Inside a hair curler one part joins motor, barrel shaft and housing. Datum: its mounting plane for the motor, on the barrel's axis; mm, z up.

- Housing: groove z −0.1 to 4.7, ribs inward to y=±23, wall radius 26.6. Screw bosses at x=±19.6, z=−8.5 leave a 3 mm gap, y=±1.5, for 2.2 screws.
- Barrel shaft: Ø10, foot at z=1.6, held from below by a 2.2 screw at y=2. Four leads leave it on the −y side.
- Bearing: inner ring Ø12 to 14.9, lower face z=13, to be supported.
- Gear: turns round the shaft from z=3.8, bore radius 7.
- Motor: below, axis y=−12.75, nose Ø4, M1.6 screws at x=±4.5.
- Hall sensor: 4×3×1.5, top at z=8.3, y=15.2, legs toward +y, then down.
- Load: 50 N sideways on the barrel's tip at z=102.
- Warm from the barrel; mains leads nearby.
- 200,000 yearly.

The barrel's tip is a long lever: 50 N at 102 mm gives 5.0 N·m at the shaft's foot. A socket 11.3 mm deep takes it, inside a collar that just fits through the gear's bore. The collar's root sees about 32 MPa, so the frame is PA6-GF30, in V0 grade for the mains leads.

The collar ends 0.1 mm under the bearing's inner ring and supports it. Below the 1.6 mm plate, three ribs 5.5 mm deep run out on both sides of a hollow hub and keep the barrel upright. A rim 4.6 mm high fills the housing's groove.

Two lugs reach down between the screw bosses, so the housing's own screws also hold the frame and stop it turning.

A post carries the Hall sensor at its height, with the seat open toward the legs. The plate has holes for motor, leads and shaft screw.

The frame is moulded along the axis, and one slide forms both lug holes.

The part in FreeCAD (millimetres):

```python
"""Drive frame."""

import FreeCAD as App
import Part
from FreeCAD import Vector
from math import radians, tan

PLAY = 0.1
DRAFT = 1
PLUG_X = 19.6
PLUG_Z = 171.5
LUG_T = 3
RIB = 1.4
MODULE = 0.5
PINION_N = 15
GEAR_N = 36
MOTOR_Y, MOTOR_Z = -MODULE * (PINION_N + GEAR_N) / 2, 180
MOTOR_SCREWS = 9
FRAME_R, FRAME_T, FRAME_RIM, FRAME_RIB, SOCKET_R = 25.5, 1.6, 4.6, 5.5, 5
SHAFT_SCREW_Y = 2
MAGNET_Y = 15.2
SENSOR = (4, 3, 1.5)
SENSOR_Z = 186.8
LEG_Y = 4
BEARING_Z = 193
CLEAR = 2.4
SLOPE = tan(radians(DRAFT))


def turned(*corners):
    """A solid of revolution about z through corners (radius, height)."""
    outline = Part.makePolygon([Vector(r, 0, z) for r, z in corners + corners[:1]])
    return Part.Face(outline).revolve(Vector(0, 0, 0), Vector(0, 0, 1), 360)


def rectangle(wide, high, z):
    x, y = wide / 2, high / 2
    return Part.makePolygon(
        [Vector(-x, -y, z), Vector(x, -y, z), Vector(x, y, z), Vector(-x, y, z), Vector(-x, -y, z)]
    )


def drafted(wide, high, reach, slope=SLOPE):
    """A block that is wide x high at z = 0 and grows by the slope on each side toward z = reach."""
    grow = 2 * abs(reach) * slope
    return Part.makeLoft([rectangle(wide, high, 0), rectangle(wide + grow, high + grow, reach)], True, True)


def wire_way():
    way = Part.makeCylinder(SOCKET_R - 1.2, FRAME_T).cut(Part.makeBox(10, 10, 10, Vector(-5, -0.4, -5)))
    upright = [edge for edge in way.Edges if edge.BoundBox.ZLength > FRAME_T / 2]
    return way.makeFillet(0.6, upright)


def slot(length, width, height, center):
    """An upright slot along x, length overall."""
    x, r = (length - width) / 2, width / 2
    outline = Part.Wire([
        Part.LineSegment(Vector(-x, -r, 0), Vector(x, -r, 0)).toShape(),
        Part.Arc(Vector(x, -r, 0), Vector(x + r, 0, 0), Vector(x, r, 0)).toShape(),
        Part.LineSegment(Vector(x, r, 0), Vector(-x, r, 0)).toShape(),
        Part.Arc(Vector(-x, r, 0), Vector(-x - r, 0, 0), Vector(-x, -r, 0)).toShape(),
    ])
    return Part.Face(outline).extrude(Vector(0, 0, height)).translated(center)


collar, pocket, drop = BEARING_Z - MOTOR_Z - PLAY, SENSOR_Z - MOTOR_Z, MOTOR_Z - PLUG_Z
frame = turned((0, 0), (FRAME_R, 0), (FRAME_R - 0.05, FRAME_RIM), (FRAME_R - 1.5, FRAME_RIM), (FRAME_R - 1.55, FRAME_T), (6.6, FRAME_T), (6.45, collar),
               (SOCKET_R + 0.35, collar), (SOCKET_R + 0.04, collar - 0.5), (SOCKET_R - 0.06, FRAME_T), (0, FRAME_T))

# ribs that keep the barrel upright
rib = drafted(2 * PLUG_X + 2, RIB + 0.1, -FRAME_RIB, slope=-SLOPE)
for angle in (0, 45, 135):
    frame = frame.fuse(rib.rotated(Vector(0, 0, 0), Vector(0, 0, 1), angle))
frame = frame.fuse(turned((0, 0), (SOCKET_R + 1.1, 0), (SOCKET_R + 1, -FRAME_RIB), (0, -FRAME_RIB)))
frame = frame.cut(turned((0, 0), (SOCKET_R - 0.5, 0), (SOCKET_R - 0.4, -FRAME_RIB), (0, -FRAME_RIB)))

# post of the home sensor
frame = frame.fuse(
    drafted(SENSOR[0] + 2.4, SENSOR[1] + 2.4, -pocket - SENSOR[2] + 1).translated(Vector(0, MAGNET_Y, pocket + SENSOR[2]))
)
# its seat is open toward the legs
seat_x, seat_y = SENSOR[0] + 0.2, SENSOR[1] + 2.1
frame = frame.cut(
    Part.makeBox(seat_x, seat_y, SENSOR[2], Vector(-seat_x / 2, MAGNET_Y + 1 - seat_y / 2, pocket))
)
frame = frame.cut(drafted(SENSOR[0] - 0.2, SENSOR[1] - 1, -pocket).translated(Vector(0, MAGNET_Y, pocket)))

# lugs on the shell screws
lug = drafted(6.4, LUG_T - 6 * SLOPE, drop + 3)
for x in (-PLUG_X + 0.6, PLUG_X - 0.6):
    frame = frame.fuse(lug.translated(Vector(x, 0, -drop - 3)))
for x in (-PLUG_X, PLUG_X):
    frame = frame.cut(
        Part.makeCylinder((CLEAR + 0.2) / 2, 2 * LUG_T, Vector(x, -LUG_T, -drop), Vector(0, 1, 0))
    )

frame = frame.cut(wire_way())
frame = frame.cut(slot(SENSOR[0] + 1.4, 1.8, FRAME_T, Vector(0, MAGNET_Y + LEG_Y, 0)))
frame = frame.cut(Part.makeCylinder(CLEAR / 2, FRAME_T, Vector(0, SHAFT_SCREW_Y, 0)))
frame = frame.cut(Part.makeCylinder(2.1, FRAME_T, Vector(0, MOTOR_Y, 0)))
for x in (-MOTOR_SCREWS / 2, MOTOR_SCREWS / 2):
    frame = frame.cut(Part.makeCylinder(0.9, FRAME_T, Vector(x, MOTOR_Y, 0)))

result = frame.removeSplitter()
Part.show(result)
```
